People who guide the mixer truck's chute lean over the edge of a concrete hopper. Give them something solid to hold.

It goes on the hopper's flat steel rim, which is 75 mm deep at the rear. Take the rim's top at its rear edge, in the middle of the hopper, as datum. A grate covers the rim from 60 mm forward, and a hood starts at 112 mm. There must be room for both hands in thick gloves.

Reckon with 1 kN in any direction, from someone who slips. Concrete will splash on it every shift and be hammered off again. Eight a year.

Hammering rules out thin tube, so this is a solid 20 mm bar of mild steel, bent into a bracket and welded to the rim by both feet.

The legs stand 380 mm apart and leave 360 mm between them, enough for two gloved hands. The bar's centre is 90 mm up, so 80 mm stays free underneath. The feet sit 25 mm from the rim's rear edge. That puts the whole bar on bare rim, 25 mm short of the grate, with 77 mm for knuckles before the hood.

With 1 kN in the middle, and no credit for the stiff corners, bending is 1,000 × 380 / 4 / 785 mm³ = 121 MPa, half of what the steel bears. A pull toward the truck bends each leg to 500 × 90 / 785 = 57 MPa.

Both corners have a 40 mm radius, twice the bar's diameter, and need one bending tool.

The model, in FreeCAD:

```python
"""Hopper handle. The origin is on the rim's top, midway between the feet and 25 mm forward of the rim's rear edge; z is up."""

import FreeCAD as App
import Part
from FreeCAD import Vector
from math import cos, tan

d = 20
radius = 40
path = [Vector(-190, 0, 0), Vector(-190, 0, 90), Vector(190, 0, 90), Vector(190, 0, 0)]


def rounded_path(points, radii):
    """Straight legs between points, with an arc of the next radius at each corner."""
    edges = []
    here = points[0]
    for before, corner, after, radius in zip(points, points[1:], points[2:], radii):
        into, out = (corner - before).normalize(), (after - corner).normalize()
        half = into.getAngle(out) / 2
        back = radius * tan(half)
        start, end = corner - into * back, corner + out * back
        middle = corner + (out - into).normalize() * (radius / cos(half) - radius)
        edges.append(Part.LineSegment(here, start).toShape())
        edges.append(Part.Arc(start, middle, end).toShape())
        here = end
    edges.append(Part.LineSegment(here, points[-1]).toShape())
    return Part.Wire(edges)


def make_hopper_handle():
    profile = Part.Wire([Part.Circle(path[0], path[1] - path[0], d / 2).toShape()])
    return rounded_path(path, [radius] * len(path)).makePipeShell([profile], True, False)


result = make_hopper_handle()
Part.show(result)
```
